An orange status light must show on each flank of a small quadcopter, so 100,000 of these windows are needed a year. The lamp sits on a circuit board at x 21.1 mm, z 14 mm, measured from the aircraft's centre line and belly. Above it is a plastic wall 1 mm thick that slopes down outward at 42°, from z 24.5 at x 15.8 to z 17.8 at x 23.3. The wall has a U-shaped opening, cut straight up: its cross-bar lies between x 20 and 22.4, about 5 mm long, and its two legs splay inward to x 16.5, where they reach y ±5.1; the opening is 0.1 mm larger than this all round. Under the wall a round screw boss hangs between the legs, centred at x 18 on the U's middle line and 3.3 mm across at the height of the cross-bar; beyond the cross-bar the hollow ends at x 22.6. The part is fitted from inside, carries no load but vibration, and should leave the outer skin smooth.

The part has to colour the light, pass it through the wall and stay put without a screw. Orange polycarbonate does the first two, and injection moulding forms the U in one shot.

The body follows the opening with 0.12 mm of clearance at the outer edge, growing to 0.18 at the ends of the legs because the draft narrows it upward, and ends 0.05 mm above the slope, practically flush. Under the wall it continues as a flange 0.9 mm thick, measured upright. The flange is the same U extended by 0.34 mm toward the aircraft's centre, so after the clearance and the draft it catches up to 0.2 mm of wall. That is enough to set the depth while the glue holds. At the cross-bar there is no room for more: the flange ends at x 19.7, 0.03 mm short of the screw boss. Should the mouldings' tolerances use up that gap, the part can still move outward within its 0.12 mm of clearance.

Body and flange are drawn along the same upright direction as the opening, so the part goes straight in from below. Their sides lean by 0.55°, narrowing upward, which takes 0.02 mm a side over their height of 2.3 mm: polycarbonate needs at least 0.5° there, and upright sides would drag along the steel as the part leaves the mould. Both faces follow the 42° slope, which keeps the plastic equally thick over the whole U. The glow is not even: the cross-bar lies about 3 mm above the lamp, while the ends of the legs are about 10 mm away and are lit at a slant, through about a quarter more plastic, so they are much dimmer.

The part in CadQuery (millimetres):

```python
"""Indicator lens. A light guide flush with the pod's slope, on a flange that is glued under it."""

import math
import cadquery as cq

GUARD_TOP = 14.5
FRAME_TOP = 24.5
FRAME_WALL = 1
SHOULDER_X = 15.8
POD_KNEE = (23.3, 17.8)
LENS_PLAN = [(22.4, 2.5, 0.4), (16.9, 5.4, 0.3), (16.5, 5.1), (16.5, 4.2), (20, 2.2, 0.4)]
LENS_FLANGE = -1.36 * FRAME_WALL  # upright through the sloping wall
LENS_FLANGE_T, LENS_FLANGE_IN = 0.9, 0.34
LENS_DRAFT = 0.55  # the sides narrow upward, to leave the mould


def across_y(half):
    """An outline from its front half."""
    return [*half, *[(p[0], -p[1], *p[2:]) for p in reversed(half) if p[1]]]


def outline(corners, z):
    """A wire at height z through corners (x, y), or (x, y, r) where the corner is rounded."""
    wire = cq.Workplane("XY", origin=(0, 0, z))
    for i, corner in enumerate(corners):
        here = cq.Vector(*corner[:2])
        if len(corner) == 2:
            wire = wire.lineTo(here.x, here.y) if i else wire.moveTo(here.x, here.y)
            continue
        a = (cq.Vector(*corners[i - 1][:2]) - here).normalized()
        b = (cq.Vector(*corners[(i + 1) % len(corners)][:2]) - here).normalized()
        half, r = a.getAngle(b) / 2, corner[2]
        start = here + a * (r / math.tan(half))
        middle = here + (a + b).normalized() * (r / math.sin(half) - r)
        end = here + b * (r / math.tan(half))
        wire = wire.lineTo(start.x, start.y) if i else wire.moveTo(start.x, start.y)
        wire = wire.threePointArc((middle.x, middle.y), (end.x, end.y))
    return wire.close().val()


def pod_slope(x):
    """Height of the side pod's slope."""
    return FRAME_TOP - (x - SHOULDER_X) * (FRAME_TOP - POD_KNEE[1]) / (POD_KNEE[0] - SHOULDER_X)


def pod_layer(top, under):
    """What lies between two heights over the right pod's slope."""
    corners = [(x, pod_slope(x) + dz) for x, dz in ((0, top), (40, top), (40, under), (0, under))]
    return cq.Workplane("XZ").polyline(corners).close().extrude(20, both=True)


def lens_prism():
    """The lens's plan drawn upward, narrowing by the draft."""
    low, height = GUARD_TOP + 1, 10
    plan = outline(across_y(LENS_PLAN), low)
    narrowed = plan.offset2D(-height * math.tan(math.radians(LENS_DRAFT)), "arc")[0]
    return cq.Workplane(obj=cq.Solid.makeLoft([plan, narrowed.translate(cq.Vector(0, 0, height))], True))


lens = lens_prism().intersect(pod_layer(0.05, LENS_FLANGE - LENS_FLANGE_T))
flange = (
    lens_prism()
    .translate((-LENS_FLANGE_IN, 0, 0))
    .intersect(pod_layer(LENS_FLANGE, LENS_FLANGE - LENS_FLANGE_T))
)

result = lens.union(flange)
```
